Design the hollow motor shaft of a robot's wrist joint. It turns at up to 3,000 rpm and passes 0.4 N m from motor or brake to a reducer.

All positions in mm from the reducer's input face, z = 0, rearward positive:

- Reducer input: Ø27, free 3 deep for centring; six M2 threads on Ø18, screw heads Ø3.8; bore 14.
- Magnet ring: bore 26, z 1 to 19, bonded.
- Loose shoulder ring, bore 25.06, z 21.5 to 23; then a ball bearing 25 x 37 x 7.
- Brake disc: bore 25 with flats 24.1 apart, z 32 to 40.5.
- Encoder collar: bore 24.93, slit and clamped by its own screw, from z 42.5 over the end at z 47.
- Inside: a Ø13 tube on a bearing Ø22.225 x 4, at z 27.5 to 31.5. It shifts 0.7 either way at assembly and must not wander further than 1.5 forward.
- Everything outside is fitted from the rear.
- 150 a year.

Everything slides on from the rear, so the outside steps down that way: Ø31 at the reducer, 25.96 for the magnet ring, 25.01 for the bearing, 24.9 for brake and collar. The 25.96 step stops the loose shoulder ring.

C45 steel suits a thin wall with a press-fitted bearing. The shaft is turned from thick tube, its flats milled, its journal ground and the whole blackened.

The inner bearing sets a bore of 22.255. Under the flats, 24 apart, 0.87 mm of wall remains. At 0.4 N m its shear stress is 400 / (2 x 419 x 0.87) = 0.55 MPa. The brake disc bends it far more: it bears on the edges of the flats, 3.1 off their middle, with 400 / (2 x 3.1) = 65 N a side. Taken as a ring as long as the disc's 8.5 and 0.87 thick all round, the wall sees 65 x 11.6 / π = 240 N mm, or 6 x 240 / (8.5 x 0.87²) = 224 MPa. C45 yields above 300 MPa, so the wall holds, but it is too thin for a thread.

A step to Ø21.955 at z 26.1 stops the inner bearing 1.4 forward of its place. The M2 heads reach Ø21.8 and still pass. They clamp a 3 mm web, and a 3 mm deep rim centres the shaft on the reducer.

CAD program (OpenSCAD, mm):

```openscad
// Small rotor shaft.

$fn = 96;
eps = 0.01;

SLIP = 0.03;
seat = 18;
in_bore = 14;
in_d = 27;
in_end = 32.5;
in_pcd = 18;
in_web = 3;
wall_at = 73.5;
brake_at = 82;
stack_at = 53.5;
rotor_bore = 26;
hub_d = 31;
bearing = [25, 37, 7];
flats = 24;
shaft_end = 97.5;
tail_bearing = [15.875, 22.225, 4];  // the bearing is 5/8 x 7/8 inch
tail_at = 78;
IN_PILOT = 3;
MAGNET_OVER = 2;
BEARING_TIGHT = 0.01;
SPACER_T = 1.5;
FLAT_PLAY = 0.1;
TAIL_STEP = 0.15;  // the tail bearing floats in the rotor shaft; its seat ends in a step, so that it cannot wander off its journal
RING_SET = 0.7;
CLEAR = 2.2;  // M2
chamfer = 0.3;

function on_rotor_shaft(t) = t - seat - in_end;

// From the wave generator's end: pilot, the magnet ring's seat, the bearing's journal, and the neck for brake and encoder hub.
module rotor_shaft_profile() {
    rotor = on_rotor_shaft(stack_at - MAGNET_OVER);
    shoulder = on_rotor_shaft(wall_at - SPACER_T);
    neck = on_rotor_shaft(wall_at + bearing[2] + 0.5);
    end = on_rotor_shaft(shaft_end);
    stop = on_rotor_shaft(tail_at - 2 * RING_SET);

    pilot_r = in_d / 2 + 0.01;
    hub_r = hub_d / 2;
    magnet_r = (rotor_bore - 0.04) / 2;
    journal = (bearing[0] + BEARING_TIGHT) / 2;
    neck_r = (bearing[0] - FLAT_PLAY) / 2;
    bore = (tail_bearing[1] + SLIP) / 2;

    polygon([
        [pilot_r, -IN_PILOT + chamfer],
        [pilot_r + chamfer, -IN_PILOT],
        [hub_r - chamfer, -IN_PILOT],
        [hub_r, -IN_PILOT + chamfer],
        [hub_r, rotor],
        [magnet_r, rotor],
        [magnet_r, shoulder],
        [journal, shoulder],
        [journal, neck],
        [neck_r, neck + 0.5],
        [neck_r, end - chamfer],
        [neck_r - chamfer, end],
        [bore + chamfer, end],
        [bore, end - chamfer],
        // the end of the tail bearing's seat, the step, and the undercut behind it that leaves the screws' heads their room
        [bore, stop],
        [bore - TAIL_STEP, stop - TAIL_STEP],
        [bore - TAIL_STEP, stop - 1],
        [bore, stop - 2],
        [bore, in_web],
        [in_bore / 2, in_web],
        [in_bore / 2, 0],
        [pilot_r, 0]
    ]);
}

module rotor_shaft_holes() {
    for (k = [0:5])
        rotate([0, 0, k * 60])
            translate([in_pcd / 2, 0, -eps])
                cylinder(d = CLEAR, h = in_web + 2 * eps);
}

difference() {
    rotate_extrude() rotor_shaft_profile();

    // two flats drive the brake's disc
    for (side = [0, 180])
        rotate([0, 0, side])
            translate([-hub_d, flats / 2, on_rotor_shaft(brake_at)])
                cube([2 * hub_d, hub_d, shaft_end - brake_at + eps]);

    rotor_shaft_holes();
}
```
